This is the right wall of a bedside table with a shelf, an open book space and a drawer. Datum: mid-depth, 315 mm above the floor; x to the rear, z up.

- 6 mm dowels enter 12 mm: shelf at z 209.5, x −66, 35, 136; deck at z 98.5, x −113, 7, 127; rails and runner at z 13.5, x −147, −122, −71.5, 77.5, 128, 142.
- Shelf and deck are 15 mm thick; their fronts are at x −114 and −161.
- The 4 mm back, x 152 to 156, z 6 to 207.5, enters 5.5 mm.
- Legs outside: M4 screws at x ±94.9, z 61 and x ±101.6, z 19, into T-nuts (barrel 5.5, flange 15 x 1).
- The drawer passes 0.75 mm from the inner face.
- Between deck and shelf: open from the front, 75 high, 190 long.
- 150 N down at x −102 on the shelf.
- 0.6 mm banding covers the edges.
- 30 to 75 % humidity; 2,000 a year.

The open front corner leaves the shelf on an arm, so the panel becomes a C: a 109 mm upright at the rear, and an opening 88 mm high and 221 long. Its inner corners have a radius of about 30 mm to ease the arm's root.

The raw arm is 25.8 mm high and 15 thick. The load acts 128 mm in front of the root radius: 150 x 128 / 1,664 mm³ = 11.5 MPa. Solid wood with upright grain would split at that, and with level grain the drawer opening would move with humidity. Veneered plywood does neither.

All holes, the back groove and the outline are routed from the inner face in one set-up. Dowel holes 12 mm deep leave 3 mm of board. The T-nut seats are 3 mm deep, so the 1 mm flanges lie 2 mm below the inner face, clear of the drawer. The outline is cut 0.6 mm inside the finished edge, for the banding.

CAD program (FreeCAD, mm):

```python
"""Right side, drawn flat: x runs to the rear, y up the table, and z outward from the inner face at z = 0."""

import FreeCAD as App
import Part
from FreeCAD import Vector
from math import radians, tan

DEPTH = 330
HEIGHT = 540
BOARD = 15  # veneered plywood, calibrated to 0.2, and the beech rails
THIN = 4  # plywood of back and drawer bottom
FIT, END_ROOM = 0.2, 0.5  # play across a groove or mortise, and at a sawn edge that must not butt
LEG_H = 394
LEG_TOP_W = 36
LEG_FOOT_W = 16
LEAN = 10.5  # of a leg's inner edge, in degrees
FOOT_SPREAD = 310
LEG_SCREW_Z = (376, 334)
NUT_D = 5.5
NUT_SEAT, NUT_SINK = 16, 3  # its flange is sunk clear of the drawer
SIDE_Z, LEDGE_Z = 315, 425
ARM_H, ARM_SETBACK, UPRIGHT_W = 27, 47, 109
CORNER_R, NICHE_R = 7, 30
EDGING = 0.6
SHELF_Z, SHELF_SETBACK = 517, 51
LIPPING_W = 23
DECK_Z, REVEAL = 406, 4  # the reveal is how far the sides stand proud
BACK_INSET, BACK_GROOVE = 9, 6
RAIL_Z = 321
RAIL_W = 45
RAIL_SETBACK = 8
DOWEL_D = 6
DOWEL_IN_SIDE = 12
BOARD_MARGIN, RAIL_MARGIN, RUNNER_MARGIN = 25, 10, 40  # edge to dowel
STROKE = 190
BLOCK_W = 40
TAN = tan(radians(LEAN))
FRONT_X, REAR_X = -DEPTH / 2, DEPTH / 2
HEEL_X = (FOOT_SPREAD - LEG_FOOT_W) / 2  # where a leg's inner edge meets the floor
GROOVE_W = THIN + FIT
BACK_X = REAR_X - BACK_INSET - THIN
BACK_H = SHELF_Z + BACK_GROOVE - END_ROOM - RAIL_Z
SHELF_X, DECK_X = FRONT_X + SHELF_SETBACK + LIPPING_W, FRONT_X + REVEAL + LIPPING_W
SHELF_D, DECK_D = REAR_X - REVEAL - SHELF_X, BACK_X - DECK_X
FRONT_RAIL_X = FRONT_X + RAIL_SETBACK
REAR_RAIL_X = FRONT_RAIL_X + RAIL_W + STROKE + BLOCK_W  # the stop block travels from rail to rail
REAR_RAIL_W = BACK_X - REAR_RAIL_X
RUNNER_X = (FRONT_RAIL_X + RAIL_W + REAR_RAIL_X) / 2
RUNNER_L = REAR_RAIL_X - FRONT_RAIL_X - RAIL_W - 2 * END_ROOM
SHELF_DOWELS = (BOARD_MARGIN, SHELF_D / 2, SHELF_D - BOARD_MARGIN)
DECK_DOWELS = (BOARD_MARGIN, DECK_D / 2, DECK_D - BOARD_MARGIN)
RAIL_DOWELS = (RAIL_MARGIN, RAIL_W - RAIL_MARGIN)
REAR_RAIL_DOWELS = (RAIL_MARGIN, REAR_RAIL_W - RAIL_MARGIN)
RUNNER_DOWELS = (RUNNER_MARGIN - RUNNER_L / 2, RUNNER_L / 2 - RUNNER_MARGIN)
DOWELS = [(x + along, z + BOARD / 2) for x, z, row in (
    (SHELF_X, SHELF_Z, SHELF_DOWELS), (DECK_X, DECK_Z, DECK_DOWELS), (FRONT_RAIL_X, RAIL_Z, RAIL_DOWELS),
    (REAR_RAIL_X, RAIL_Z, REAR_RAIL_DOWELS), (RUNNER_X, RAIL_Z, RUNNER_DOWELS)) for along in row]


def half_width(z):
    """Half of a leg's level width at a height."""
    return (LEG_FOOT_W + (LEG_TOP_W - LEG_FOOT_W) * z / LEG_H) / 2


LEG_SCREWS = [(end * (HEEL_X - z * TAN + half_width(z)), z) for end in (-1, 1) for z in LEG_SCREW_Z]
SIDE_GROOVE = (BACK_X + THIN / 2, RAIL_Z + BACK_H / 2 - SIDE_Z)  # its middle


def edges_through(board, *xs):
    """The edges that run through the board's thickness at any of these x."""
    return [e for e in board.Edges
            if e.BoundBox.ZLength > BOARD / 2 and any(abs(e.CenterOfMass.x - x) < 1 for x in xs)]


def side_blank(inset):
    """The C shape, so far inside the finished edge; its origin is the middle of the lower edge."""
    top, ledge, niche = HEIGHT - SIDE_Z - inset, LEDGE_Z - SIDE_Z - inset, REAR_X - UPRIGHT_W + inset
    front, rear = FRONT_X + inset, REAR_X - inset
    nose, nose_r = FRONT_X + ARM_SETBACK + ARM_H / 2, ARM_H / 2 - inset
    arm = top - 2 * nose_r
    outline = Part.makePolygon([Vector(x, y, 0) for x, y in (
        (nose, arm), (niche, arm), (niche, ledge), (front, ledge),
        (front, inset), (rear, inset), (rear, top), (nose, top))])
    nose_arc = Part.Arc(Vector(nose, top, 0), Vector(nose - nose_r, top - nose_r, 0), Vector(nose, arm, 0))
    blank = Part.Face(Part.Wire(outline.Edges + [nose_arc.toShape()])).extrude(Vector(0, 0, BOARD))
    blank = blank.makeFillet(CORNER_R - inset, edges_through(blank, front, rear))
    return blank.makeFillet(NICHE_R + inset, edges_through(blank, niche))


def groove(x, y, length, width, depth):
    """An upright round-ended groove about its middle; the length is between the centres of its ends."""
    r, low, high = width / 2, y - length / 2, y + length / 2
    a, b = Vector(x - r, low, 0), Vector(x + r, low, 0)
    c, d = Vector(x + r, high, 0), Vector(x - r, high, 0)
    outline = Part.Wire([
        Part.Arc(a, Vector(x, low - r, 0), b).toShape(),
        Part.LineSegment(b, c).toShape(),
        Part.Arc(c, Vector(x, high + r, 0), d).toShape(),
        Part.LineSegment(d, a).toShape(),
    ])
    return Part.Face(outline).extrude(Vector(0, 0, depth))


leg_screws = [(x, z - SIDE_Z) for x, z in LEG_SCREWS]

cuts = [Part.makeCylinder(DOWEL_D / 2, DOWEL_IN_SIDE, Vector(x, z - SIDE_Z, 0)) for x, z in DOWELS]
# for the back
cuts.append(groove(*SIDE_GROOVE, BACK_H, GROOVE_W, BACK_GROOVE))
# for the T-nuts
for x, y in leg_screws:
    cuts.append(Part.makeCylinder(NUT_D / 2, BOARD, Vector(x, y, 0)))
    cuts.append(Part.makeCylinder(NUT_SEAT / 2, NUT_SINK, Vector(x, y, 0)))

side = side_blank(EDGING).cut(cuts)

result = side
Part.show(result)
```
